- The face of a vacuum nozzle that glides on carpet and leads air to the duct from both sides. It meets grit and carries 100 N, with ribs close behind it.
- Datum: head's front edge, centreline, gliding plane (heights upward).
- Duct mouth: 71 × 19 mm, centred at y 39.5.
- Screws 3.5 mm, heads 7 × 1.3: x ±43.8, y 39.5, seat 7 up; x ±114.3, y 52, seat 2.9 up.
- Two thread-lifting pads, 84 × 11.6 mm, chamfered 2.1 mm along the long edges that meet the plate, sit 3.5 up at y 19.2 and 59.8. Their Ø3 pegs are at x −28 and 22 in front, −22 and 28 behind.
- Free room: a brush bounds it at y 9 in front, y 99 behind, and x ±131 behind y 48. Ahead of that the housing's walls are at x ±138.
- Mass matters: under 100 g.
- 300,000 a year.

Grit would score plastic, so the sole is stainless steel 304. At 0.5 mm it comes to about 96 g, just inside the limit, and the ribs behind it make up for the thin sheet.

It is blanked from bright coil, drawn, restruck and trimmed. Drawing asks for sloping walls and radii throughout, and holes are pierced afterwards so that they stay true.

A cross channel runs the full width and opens at both ends, for cleaning along walls. It is 6 mm deep at the mouth, where all the air meets, and just over 2 mm at the ends. Lips with a 1.1 mm radius border it; they press into the pile without catching. Behind them two skids, 9 mm wide, rise to the gliding plane and keep the plate level.

The screw seats are sunk, so even the outer heads stay 1.6 mm behind the gliding plane. Peg holes are 3.2 mm. The ends reach x ±137 ahead of the brush and draw in to ±126.5 beside it.

The part in FreeCAD (millimetres):

```python
"""Sole plate, drawn with its face up: x and y are the brief's, but z points down to the floor,
so a height of 7 in the brief is z = -7 here."""

import FreeCAD as App
import Part
from FreeCAD import Vector
from math import atan2, copysign, degrees, radians, tan

sole_t, base_z, hem_z = 0.5, -3.5, -5.6
mouth_y, mouth_w, mouth_h, mouth_r = 39.5, 71, 19, 1
channel_z, lip_w, lip_r = -6, 2.6, 1.1
sole_edge = [(136.5, 12, 3), (137.6, 45, 4), (126.5, 47.5, 4), (126.5, 91, 3), (109, 95, 20)]
channel_edge = [(45, 28.5, 14), (61, 22.3, 20), (150, 19.5), (150, 24), (131.5, 24, 7), (121.5, 41.3, 22), (62, 41.7, 20), (46, 50.5, 12)]
ramp_edge = [(53, 35, 5), (70, 24, 10), (150, 24, 5), (150, 68.3, 5), (45, 68.3, 2)]
ramp_line = [(0, -2.4), (35, -1.2), (80, -3.2)]
skid_x, skid_w, skid_y, skid_line = 89.7, 9, 75.3, [(70, -3), (86, 0), (106, -2.4)]
bead_at, bead_l, bead_w = (65, 35), 7.5, 3.4
inner_screw, outer_screw = (43.8, mouth_y, -7), (114.3, 52, -2.9)
head_d = 7
screw_hole = 4.2
lifter_off = 20.3
peg_xs = (28, -22)
peg_hole = 3.2
sides = (1, -1)


def both(points):
    """The corners and their mirror images about the v axis."""
    return [*points, *((-u, *rest) for u, *rest in reversed(points))]


def prism(points, start, end, lean, grow=0.0):
    """The outline through corners (u, v) or (u, v, radius), counterclockwise and grown by grow,
    drawn from level start to level end, its walls leaning in by lean degrees."""
    levels = sorted([(start, grow), (end, grow - abs(end - start) * tan(radians(lean)))])
    (z0, g0), (z1, g1) = levels
    up = Vector(0, 0, 1)
    faces, corners, rims = [], [], ([], [])
    for before, (u, v, *radius), after in zip(points[-1:] + points[:-1], points, points[1:] + points[:1]):
        a = Vector(u - before[0], v - before[1], 0).normalize()
        b = Vector(after[0] - u, after[1] - v, 0).normalize()
        n, m = Vector(a.y, -a.x, 0), Vector(b.y, -b.x, 0)
        miter = (n + m) * (1 / (1 + n.dot(m)))
        if not radius:
            corners.append([[Vector(u, v, z) + miter * g] for z, g in levels])
            continue
        # r is negative at an inward corner
        r = copysign(radius[0], a.cross(b).z)
        centre = Vector(u, v, 0) - miter * r
        corners.append([
            [centre + up * z + way * (r + g) for way in (n, (n + m).normalize(), m)]
            for z, g in levels
        ])
        first = n if r > 0 else m * -1
        cone = Part.makeCone(
            abs(r + g0), abs(r + g1), z1 - z0, centre + up * z0, up, degrees(n.getAngle(m))
        ).rotated(centre, up, degrees(atan2(first.y, first.x)))
        faces += [f for f in cone.Faces if isinstance(f.Surface, Part.Cone)]

    for here, after in zip(corners, corners[1:] + corners[:1]):
        for rim, p, q in zip(rims, here, after):
            if len(p) == 3:
                rim.append(Part.Arc(*p).toShape())
            rim.append(Part.LineSegment(p[-1], q[0]).toShape())
        wall = [here[0][-1], after[0][0], after[1][0], here[1][-1]]
        faces.append(Part.Face(Part.makePolygon(wall + wall[:1])))
    faces += [Part.Face(Part.Wire(rim)) for rim in rims]
    skin = Part.makeCompound(faces)
    skin.sewShape()
    shell = skin.Shells[0]
    # a shell sewn from an inward corner can come out inside out
    if shell.Volume < 0:
        shell.reverse()
    return Part.makeSolid(shell)


def arched(along, arc, to, sink=0.0):
    """All between an arc through three points, sunk by sink, and the line v = to.
    u runs along the given axis and v runs along z."""
    up = Vector(0, 0, 1)
    normal = along.cross(up)
    a, b, c = [along * u + up * (v - sink) - normal * 200 for u, v in arc]
    lines = Part.makePolygon([c, Vector(c.x, c.y, to), Vector(a.x, a.y, to), a])
    outline = Part.Wire([Part.Arc(a, b, c).toShape(), *lines.Edges])
    return Part.Face(outline).extrude(normal * 400)


def round_end(body, way, radius):
    """The body with the edges of its highest (way = 1) or lowest (way = -1) face rounded."""
    face = max(body.Faces, key=lambda f: way * f.CenterOfMass.z)
    return body.makeFillet(radius, face.Edges)


def new_edges(body, *parts):
    """(edge, middle) of the edges of body that lie on no edge of its parts."""
    old = []
    for part in parts:
        for e in part.Edges:
            if not e.Degenerated:
                box = e.BoundBox
                box.enlarge(0.01)
                old.append((e, box))
    found = []
    for edge in body.Edges:
        if edge.Degenerated:
            continue
        p = edge.valueAt(edge.getParameterByLength(edge.Length / 2))
        point = Part.Vertex(p)
        if not any(box.isInside(p) and point.distToShape(e)[0] < 1e-3 for e, box in old):
            found.append((edge, p))
    return found


def blend(body, parts, radius):
    """The body with the seams between its parts rounded."""
    seams = [e for e, p in new_edges(body, *parts) if 0.1 < p.x < 141.9 and p.y < 99.9]
    return body.makeFillet(radius, seams)


def sole_form(t):
    """The solid under the sole's outer face (t = 0) or under its inner face (t = sole_t)."""
    def within(lean):
        return t * tan(radians(45 - lean / 2))

    def raised(edge, top_line):
        block = prism(edge, 0.2 - t, -5 - t, -35, -within(35))
        return round_end(block.common(arched(Vector(0, 1, 0), top_line, -12, t)), 1, 1.2 - t)

    skid_edge = [(skid_x + s * skid_w / 2, y, 2) for s, y in ((-1, skid_y), (1, skid_y), (1, 104), (-1, 104))]
    half = Part.makeBox(160, 115, 17, Vector(0, -5, -12))

    base = Part.makeBox(142, 100, base_z - t + 10, Vector(0, 0, -10))
    ramp, skid = raised(ramp_edge, ramp_line), raised(skid_edge, skid_line)
    form = blend(base.fuse(ramp).fuse(skid), (base, ramp, skid), 0.8 + t)

    lip = prism(both(channel_edge), -t, -5 - t, -30, lip_w - within(30))
    lip = round_end(lip, 1, lip_r - t).common(half)
    form = blend(form.fuse(lip).removeSplitter(), (form, lip), 0.6 + t)

    channel = prism(both(channel_edge), 0.6 - t, -8, 10, within(10) + 0.1).common(
        arched(Vector(1, 0, 0), [(-152, -1.5), (0, channel_z), (152, -1.5)], 5, t)
    )
    channel = round_end(channel, -1, 0.8 + t)
    cut = form.cut(channel)
    lip_edges = [e for e, p in new_edges(cut, form, channel) if 0.1 < p.x < 149.9 and p.z > -t - 0.01]
    form = cut.makeFillet(lip_r - t, lip_edges)

    bead = prism(both([(bead_l / 2, -bead_w / 2, 1.5), (bead_l / 2, bead_w / 2, 1.5)]), -3.9 - t, -7, -40, -within(40))
    bead = round_end(bead.translated(Vector(*bead_at, 0)), 1, 1.2 - t)
    form = blend(form.fuse(bead), (form, bead), 0.8 + t)

    for x, y, z in (inner_screw, outer_screw):
        r, depth = head_d / 2 + 0.4 + within(30), 2.2 + t
        cone = Part.makeCone(r, r + depth * tan(radians(30)), depth, Vector(x, y, z - t))
        seat = round_end(cone, -1, 0.6 + t)
        form = blend(form.cut(seat), (form, seat), 1.1 - t)

    rim = prism(both(sole_edge), channel_z - 3.5, 2, 3, -t)
    trimmed = form.common(rim)
    rim_edges = [e for e, p in new_edges(trimmed, form, rim) if p.x > 0.1 and e.BoundBox.ZMin > hem_z]
    form = trimmed.makeFillet(0.9 - t, rim_edges)
    return form.fuse(form.mirror(Vector(0, 0, 0), Vector(1, 0, 0)))


def sole_holes():
    """(x, y, diameter) of the holes for screws and pegs."""
    pegs = [(s * x, mouth_y + s * lifter_off, peg_hole) for s in sides for x in peg_xs]
    return [(s * x, y, screw_hole) for s in sides for x, y, _ in (inner_screw, outer_screw)] + pegs


sole = sole_form(0).cut(sole_form(sole_t))
sole = sole.cut(
    Part.makeBox(300, 100, hem_z + 10, Vector(-150, 0, -10))
    .cut(Part.makeBox(240, 44, hem_z + 10, Vector(-120, 16, -10)))
)
mouth = Part.makeBox(mouth_w, mouth_h, 10, Vector(-mouth_w / 2, mouth_y - mouth_h / 2, -10))
sole = sole.cut(mouth.makeFillet(mouth_r, [e for e in mouth.Edges if e.BoundBox.ZLength > 1]))
for x, y, d in sole_holes():
    sole = sole.cut(Part.makeCylinder(d / 2, 10, Vector(x, y, -10)))

result = sole.removeSplitter()
Part.show(result)
```
